A gripper lifts a filled sack by suction; a curved tray then swings beneath it, in case the suction fails. Datum: the swing axis.

- Two 10 mm side plates carry the tray on their rims, at 600 mm radius. They stand 760 mm apart, inside to inside.
- Each rim has four M5 threads, 11.7° apart.
- While it swings, the tray passes between the sack's lower corners, at 583 mm radius, and a belt that comes to 627 mm.
- Its front edge may brush the sack and must not cut it.
- Load: a sack of 80 kg (785 N), dropped from about 70 mm.
- Weight counts against the robot's payload.
- Abrasive, sometimes damp dust. 300 pieces a year.

Thin sheet fits the narrow gap, and its curve makes it stiff. The scoop is 2 mm stainless 304, laser-cut and rolled to 600 mm inside radius over 41°, 788 mm wide. That lets it cover both rims with 4 mm to spare.

Spread over the 760 mm span, the sack's standing weight bends it with 75 N m. A flat sheet of this size would reach 260 MPa and yield. The curve is about 38 mm deep and brings this down to some 17 MPa, as long as it keeps its shape. The drop itself needs a test.

The leading edge is folded outward into a hem of 5 mm outside radius, so the sack meets a round edge. The hem reaches 610 mm radius, which leaves 17 mm to the belt.

Eight 5.5 mm holes take the M5 screws.

The model, in build123d:

```python
"""Scoop."""

import math
from build123d import *

CLEAR = {3: 3.2, 4: 4.5, 5: 5.5, 6: 6.6, 8: 9, 10: 11, 12: 13.5, 16: 17.5, 20: 22}
SCOOP_HEM = (4, 3, 10)  # the leading edge is folded outward, and meets a sack with a radius of 5: flat before it, inner radius, leg
SCOOP_R = 600
SCOOP_ARC = (-2, 39)
SCOOP_T = 2
SECTOR_Y = 380
SECTOR_T = 10


def polar(r, angle):
    return r * math.cos(math.radians(angle)), r * math.sin(math.radians(angle))


def disc(x, y, d):
    return Pos(x, y) * Face(Wire.make_circle(d / 2))


def prism(face, z0, z1, at=Plane.XY):
    return at * Solid.extrude(Pos(0, 0, z0) * face, (0, 0, z1 - z0))


def bore(d, z0, z1, spots=((0, 0),), at=Plane.XY, mode=Mode.SUBTRACT):
    add([prism(disc(x, y, d), z0, z1, at) for x, y in spots], mode=mode)


def on_sector(r, angle):
    return polar(r, angle - 90)


SCOOP_SCREWS = [SCOOP_ARC[0] + 3 + k * (SCOOP_ARC[1] - SCOOP_ARC[0] - 6) / 3 for k in range(4)]
SCOOP_HALF = SECTOR_Y + SECTOR_T + 4

flat, r, leg = SCOOP_HEM
with BuildPart() as scoop:
    with BuildSketch(Plane((0, 0, 0), (*on_sector(1, SCOOP_ARC[0]), 0), (*on_sector(1, SCOOP_ARC[0] - 90), 0))):
        with Locations((SCOOP_R + SCOOP_T / 2, 0)):
            Rectangle(SCOOP_T, 2 * SCOOP_HALF)
    revolve(axis=Axis.Z, revolution_arc=SCOOP_ARC[1] - SCOOP_ARC[0])
    with BuildSketch(Plane(Rot(0, 0, SCOOP_ARC[0]) * Pos(-flat, -SCOOP_R - SCOOP_T - r))):
        Circle(r + SCOOP_T)
        Circle(r, mode=Mode.SUBTRACT)
        split(bisect_by=Plane.YZ, keep=Keep.BOTTOM)
        for side, length in ((1, flat), (-1, leg)):
            with Locations((length / 2, side * (r + SCOOP_T / 2))):
                Rectangle(length, SCOOP_T)
    extrude(amount=SCOOP_HALF, both=True)
    for a in SCOOP_SCREWS:
        bore(CLEAR[5], SCOOP_R - 1, SCOOP_R + 4, [(side * (SECTOR_Y + SECTOR_T / 2), 0) for side in (-1, 1)], Plane((0, 0, 0), (0, 0, 1), (*on_sector(1, a), 0)))

result = scoop.part
```
